We need 120 covers a year for the electronics in a drone's hub, which works in sun, rain and its own spray. Heights count from the top of the hub's lower plate, and radii from the hub's centre. The plate has twelve sides, 204 mm out between the arms and 212 mm out across them. A foam seal on its edge is squeezed to 2.7 mm. An upper plate, its top at 52.5 mm, reaches 190 and 200 mm in the same directions. Six arm roots, 56 mm wide and 50 mm high, leave at 60 degree steps, with foam round them. Posts on three arm roots begin at 213 mm. Rails inside four of the sides between arms have M4 threads 38 mm either side of the middle, about 14 mm up. The two front ones of these sides also need air openings behind grilles 88 mm wide and 56 mm high. Each grille is held by its side's two rail screws and by two M3 screws with nuts, 44 mm above them. A self-adhesive waterproof vent membrane, 78 mm wide and 28 mm high, covers each side's openings from inside and keeps the spray out.

A cover about 400 mm across at 120 a year suits vacuum forming: the tool is single-sided and cheap beside an injection mould. ASA stands up to sunlight. The wall is drawn as an even 2 mm. Forming stretches the sheet to about 1.7 times its area, so it must start at 3.5 mm to leave 2 mm on average; 2 mm sheet would leave only about 1.2 mm. It is formed over a male tool, so that the inside keeps its size where the wall comes out thicker.

The skirt starts 200 mm out on the sides and 208 mm across the arms, and leans in by 4 degrees so that it leaves the tool. It still clears the upper plate by over 2 mm. The dome's edges are rounded to 8 mm, so the sheet isn't drawn thin over them. A dome with a star-shaped crown closes the top, 141 mm above the rim, with a gable and a rib at the front.

Six notches are routed after forming, about 60 mm across and 51 mm high, which leaves nearly 4 mm over each arm root for the foam. Three 20 mm vents in each of the two front sides sit behind the grilles.

The part in CadQuery (millimetres):

```python
"""Canopy. z = 0 is its rim, 2.7 mm above the top of the hub's lower plate; its front is towards -y."""

from math import cos, radians, sin
import cadquery as cq

ARM_COUNT = 6
CLEAR = {3: 3.4, 4: 4.5, 5: 5.5, 6: 6.6}  # clearance holes, ISO 273 medium
SIDES = [30 + 60 * k for k in range(ARM_COUNT)]
RAIL_SIDES, GRILLE_SIDES = (330, 210, 30, 150), (330, 210)
CANOPY_FLATS, CANOPY_DRAFT, CANOPY_WALL, CANOPY_EDGE = (200, 208), 4, 2, 8
DOME_R, DOME_TOP, CROWN_RISE, CROWN_SLOPE = 330, 135, 6, 35
CROWN_VALLEY, CROWN_TIP, CROWN_SPREAD = (120, 112), (192, 72), 33  # radius and height of the star's valleys and tips
CHEVRON, CHEVRON_SPREAD, GABLE_W, GABLE_H, GABLE_SLOPE = (92, 122), 21, 128, 92, 24  # the wide valley over the front, and the gable under it
RIB_R, RIB_PROUD, RIB_TOP = 12, 3, 68
NOTCH_D, NOTCH_R, NOTCH_H = 63, 213.5, 51  # the notches' ends are a disc cutter's
GRILLE_SCREW = 38
GRILLE_ROWS = (11, 55)
VENT_D = 20
VENT_STEP = 24


def polar(r, angle):
    return r * cos(radians(angle)), r * sin(radians(angle))


def toward(bearing, rise):
    return cq.Vector(*polar(cos(radians(rise)), bearing), sin(radians(rise)))


def faceted(facets, inset, blank):
    """What is left of blank behind all facets, each set in by inset."""
    for point, bearing, rise in facets:
        way = toward(bearing, rise)
        plane = cq.Plane(origin=cq.Vector(point) - way * inset, normal=way)
        blank = blank.cut(cq.Workplane(plane).rect(2400, 2400).extrude(1200), clean=False)
    return blank


def skirt(bearing, across, up, out=0):
    """A place on the canopy's outside, with z out of it."""
    way = toward(bearing, CANOPY_DRAFT)
    plane = cq.Plane(origin=(*polar(CANOPY_FLATS[0], bearing), 0), xDir=toward(bearing + 90, 0), normal=way)
    return cq.Plane(origin=plane.toWorldCoords((across, up, out)), xDir=plane.xDir, normal=plane.zDir)


def canopy_form(inset):
    """The canopy's outside, or what lies inset under it: a dome on twelve facets, with a star-shaped crown, and a gable and a rib in front."""
    facets = [((*polar(CANOPY_FLATS[1 - k % 2], 30 * k), 0), 30 * k, CANOPY_DRAFT) for k in range(12)]
    centre = cq.Plane(origin=(0, 0, DOME_TOP - DOME_R), xDir=(0, 0, 1), normal=(0, -1, 0))
    block = cq.Workplane("XY").box(800, 800, 200, centered=(True, True, False))

    dome = faceted([*facets, ((0, 0, -20), 0, -90)], inset, cq.Workplane(centre).sphere(DOME_R - inset))
    dome = dome.edges().filter(lambda e: e.Center().z > 0).fillet(CANOPY_EDGE - inset)

    tips = [((*polar(CROWN_TIP[0], 60 * k), CROWN_TIP[1]), 60 * k, CROWN_SLOPE) for k in range(6)]
    crown = faceted([*tips, ((0, 0, CROWN_TIP[1] - 6), 0, -90)], inset, cq.Workplane(centre).sphere(DOME_R + CROWN_RISE - inset))
    for a in SIDES:
        (r, z), spread, flat = (CHEVRON, CHEVRON_SPREAD, 8) if a == 270 else (CROWN_VALLEY, CROWN_SPREAD, 24)
        corner = cq.Vector(*polar(r, a), z)
        valley = [(corner + toward(a - 90 * s, 0) * flat, a + 180 + s * spread, -CROWN_SLOPE) for s in (-1, 1)] + [(corner, a + 180, -CROWN_SLOPE)]
        crown = crown.cut(faceted(valley, -inset, block))
    crown = crown.intersect(faceted(facets, inset + CANOPY_EDGE, block))

    roof = [((0, -CANOPY_FLATS[0], GABLE_H), a, 90 - GABLE_SLOPE) for a in (0, 180)]
    gable = cq.Workplane("XY", origin=(0, -250, 0)).box(GABLE_W - 2 * inset, 150, 200, centered=(True, False, False))
    gable = (
        faceted([*roof, facets[9]], inset, gable)
        .edges()
        .filter(lambda e: e.Center().z > RIB_TOP and abs(e.Center().x) < 40 and e.Center().y < -110)
        .fillet(CANOPY_EDGE - inset)
    )

    r = RIB_R - inset
    rib = (
        cq.Workplane(skirt(270, 0, RIB_TOP, RIB_PROUD - RIB_R))
        .moveTo(0, -80)
        .lineTo(r, -80)
        .lineTo(r, 0.5)
        .tangentArcPoint((0.5, r), relative=False)
        .lineTo(0, r)
        .close()
        .revolve(360, (0, 0, 0), (0, 1, 0))
    )
    return dome.union(crown).union(gable).union(rib)


def canopy_holes():
    """Place and size of each hole in the skirt."""
    low, high = GRILLE_ROWS
    return ([(skirt(a, s * GRILLE_SCREW, low), CLEAR[4]) for a in RAIL_SIDES for s in (1, -1)]
            + [(skirt(a, s * GRILLE_SCREW, high), CLEAR[3]) for a in GRILLE_SIDES for s in (1, -1)]
            + [(skirt(a, k * VENT_STEP, (low + high) / 2), VENT_D) for a in GRILLE_SIDES for k in (-1, 0, 1)])


def make_canopy():
    canopy = canopy_form(0).cut(canopy_form(CANOPY_WALL))
    canopy = canopy.cut(cq.Workplane("XY").rect(800, 800).extrude(-100))
    notches = cq.Workplane("XY").polarArray(NOTCH_R, 0, 360, ARM_COUNT).circle(NOTCH_D / 2).extrude(NOTCH_H, both=True)
    canopy = canopy.cut(notches)
    for place, d in canopy_holes():
        canopy = canopy.cut(cq.Workplane(place).circle(d / 2).extrude(5, both=True))
    return canopy


result = make_canopy()
```
